- Guides a 300 kg battery as a crane lowers it into a tug's bay, and keeps it from moving back afterwards.
- Datum: x forward from the drive axle, z from the floor.
- A steel bulkhead, face at x = 288, carries this part. A fillet weld runs along its foot, where it meets the bay's floor at z = 141.
- The battery's rear face ends up at x = 304, from z = 141 to 571. It needs about 2 mm of play.
- The closed deck lid lies at z = 653.
- Two of these stand 360 mm apart across the bay. Together they must stop the hanging battery from swinging back or turning.
- Load: 1.5 kN each, if the tug hits something at 1 g.
- Acid mist. 160 a year.

A hanging battery can swing at any height, so a short stop at the floor wouldn't do. This one is a rail that runs up nearly the whole bay, from z = 151 to 645, 8 mm below the closed lid.

It is a strip of 8 mm S235 standing on edge, 14 mm deep, so its front edge lies at x = 302 and leaves the battery its 2 mm. Over the top 40 mm the edge slopes back by 10 mm and catches a battery that comes down too far to the rear.

The foot stays 10 mm above the floor, clear of the weld in the corner. The load of 1.5 kN presses straight through the strip into the bulkhead, so the welds at its sides have little to do.

It is a flat laser-cut blank with no bend or hole, welded in before painting, so the frame's powder coat also covers it against acid.

The model, in CadQuery:

```python
"""Battery stop. Runs up the whole bay, so that the hanging battery can neither swing back nor turn."""

import cadquery as cq

FLOOR_Z = 141
BULKHEAD_X = 276
BULKHEAD_T = 12
BAY_X = BULKHEAD_X + BULKHEAD_T
BATTERY = (474, 496, 430)
BATTERY_X = 541
BATTERY_PLAY = 2
GUIDE_T = 8
BATTERY_STOP_TOP = 645


face = BATTERY_X - BATTERY[0] / 2 - BATTERY_PLAY
stop = (
    cq.Workplane("XZ")
    .polyline([
        (BAY_X, FLOOR_Z + 10),
        (face, FLOOR_Z + 10),
        (face, BATTERY_STOP_TOP - 40),
        (BAY_X + 4, BATTERY_STOP_TOP),
        (BAY_X, BATTERY_STOP_TOP),
    ])
    .close()
    .extrude(GUIDE_T / 2, both=True)
)

result = stop
```
